The plastic rear cover of a lifter's casing needs a fixed point under its roof. The only steel nearby is the post that carries the mast, and it ends well below.

Datum: the post's front face on the middle line, at its top edge; x rearward, z up. The post's wall there is 4 mm thick, and its rear face is free for welding down to 34 mm below that edge, where the washers of the mast's bolts begin. The roof is 3 mm thick and slopes down 5 degrees to the rear. An M4 screw comes square through it, and meets the roof's underside at x = 54.6, z = 110.5. It can be reached only from outside.

A cord socket is fixed in the roof 22 mm to one side, at x = 27. Its nut reaches to 13 mm from the middle line. Somebody may lean on the roof with 100 N. Indoors; 400 a year.

One folded strip spans the gap: S235, 4 mm thick and 20 mm wide, laser cut, bent twice, welded to the post and powder coated with it.

Its lower leg lies on the post's rear face with a 30 mm overlap for the weld. It then leans back, and ends in a flat that slopes 5 degrees like the roof, so the cover beds on it without being bent by the screw. The flat carries a tapped M4 hole, clear of the bend. The 4 mm thickness gives the screw its thread without a loose nut, which nobody could hold once the cover is on.

Width is limited by the socket: at 20 mm the strip clears the nut by about 3 mm. A push of 100 N acts 49 mm behind the lower leg, giving 4.9 N m over a section modulus of 53 mm³, or about 92 MPa. That is well under yield.

CAD program (CadQuery, mm):

```python
"""Casing stay. x runs rearward from the post's front face, y up, with the post's top edge at y = 545, and z across."""

from math import cos, radians, sin
import cadquery as cq

POST_T = 4
POST_TOP = 545
LUG_T = 4
LUG_W = 20
CASE_TOP = 662
SHELL_X = 15
REAR_T = 3
ROOF_SLOPE = 5
ROOF = cq.Location((SHELL_X, 0, CASE_TOP), (0, 1, 0), ROOF_SLOPE)
ROOF_SCREW = (40, 0)


def drilled(body, d, at, way, depth):
    plane = cq.Plane(origin=at, xDir=(0, 0, 1), normal=way)
    return body.cut(cq.Workplane(plane).circle(d / 2).extrude(depth))


def folded(line, t, width):
    """Sheet bent along its middle line, with an inner radius of one thickness."""
    points = [cq.Vector(*p) for p in line]
    ways = [(b - a).normalized() for a, b in zip(points, points[1:])]
    normals = [cq.Vector(-w.y, w.x) for w in ways]
    mitres = [(m + n) * (1 / (1 + m.dot(n))) for m, n in zip(normals, normals[1:])]
    sides = [normals[0], *mitres, normals[-1]]
    outer = [p + s * (t / 2) for p, s in zip(points, sides)]
    inner = [p - s * (t / 2) for p, s in zip(points, sides)]

    sheet = cq.Workplane("XY").polyline(outer + inner[::-1]).close().extrude(width / 2, both=True)
    for corners, radius in ((outer[1:-1], 2 * t), (inner[1:-1], t)):
        for p in corners:
            sheet = sheet.edges(cq.selectors.NearestToPointSelector(p.toTuple())).fillet(radius)
    return sheet


def under_roof(x, depth):
    x, _, z = (ROOF * cq.Location((x, 0, -depth))).toTuple()[0]
    return x, z


STAY_LINE = [
    (POST_T + LUG_T / 2, POST_TOP - 30),
    (POST_T + LUG_T / 2, POST_TOP + 20),
    *[under_roof(x, REAR_T + LUG_T / 2) for x in (20, 52)],
]
STAY_TAP = (
    (*under_roof(ROOF_SCREW[0], REAR_T), 0),
    (-sin(radians(ROOF_SLOPE)), -cos(radians(ROOF_SLOPE)), 0),
)

stay = folded(STAY_LINE, LUG_T, LUG_W)
stay = drilled(stay, 4, *STAY_TAP, LUG_T)

result = stay
```
